An ultrasound probe rides in a 60 mm long aluminium cradle that slides 1 mm above the lid of a housing, and this part hangs on the cradle's side to narrow that gap against gel and fingertips, without ever touching the lid. Taking the lid's top as datum, the cradle's flat side runs from 3 to 19 mm up, with its lower edge rounded below that, and it can be drilled and tapped. The lid's edge, flush with the housing's wall under it, lies 2.5 mm inside that side. A clamp's finger tab, 12 to 22 mm from the cradle's rear end, hangs down past the side with its inner face 2.5 mm away from it; 30 pieces a year, wiped with disinfectant, no load beyond a brush of the hand.

The tab leaves 2.5 mm beside the cradle, so the strip is 2 mm aluminium sheet and clears it by 0.5 mm. It is laser-cut, 60 mm long to match the cradle and 11 mm high.

Its lower edge hangs 1 mm below the lid's top. The lid ends 2.5 mm inside the strip, so the gap between cradle and lid itself stays 1 mm, and a strip that ended 0.5 mm above the lid's top would hide the cradle's rounded edge but leave a 0.5 mm slit that leads straight to that gap. With the lower edge below the lid's top, what stays open faces down, and the 2.5 mm beside the housing leave air for the slide's tolerances.

Two countersunk M2 screws hold it, 4 mm from each end, well away from the tab. In 2 mm sheet the countersink ends about halfway through, so the heads lie flush and a straight hole remains below them. Corners are rounded to 1 mm for gloves and drape.

CAD program (OpenSCAD, mm):

```openscad
// Cradle strip. The lid's top is at z = 200, the cradle's side at y = -24.5, its rear end at x = -20; LID_T is also the strip's thickness.

$fn = 96;
eps = 0.01;

CLEAR = 2.4;  // ISO 273, for M2
SUNK_HEAD = 2.24;  // ISO 10642, times the thread
LID_T = 2;
CRADLE_X = [-20, 40];
CRADLE_HALF = 24.5;
CRADLE_Z = [201, 219];
STRIP_TOP = 210;
STRIP_SCREWS_X = [-16, 36];

// A hole goes in along -z from the origin, and a screw's head bears there.
module drill(d, depth) {
    translate([0, 0, -depth - eps])
        cylinder(d = d, h = depth + 2 * eps);
}

module countersink(d) {
    translate([0, 0, -d / 2])
        cylinder(r1 = 0, r2 = d / 2 + eps, h = d / 2 + eps);
}

module sink(d, depth) {
    drill(CLEAR, depth);
    countersink(SUNK_HEAD * d + 0.1);
}

module rectangle(x, y, radius) {
    offset(r = radius)
        offset(delta = -radius)
            translate([x[0], y[0]])
                square([x[1] - x[0], y[1] - y[0]]);
}

difference() {
    translate([0, -CRADLE_HALF, 0])
        rotate([90, 0, 0])
            linear_extrude(LID_T)
                rectangle(CRADLE_X, [CRADLE_Z[0] - 2, STRIP_TOP], 1);  // down to 1 below the lid's top

    for (x = STRIP_SCREWS_X)
        translate([x, -CRADLE_HALF - LID_T, STRIP_TOP - 3.5])
            rotate([90, 0, 0])
                sink(2, LID_T);
}
```
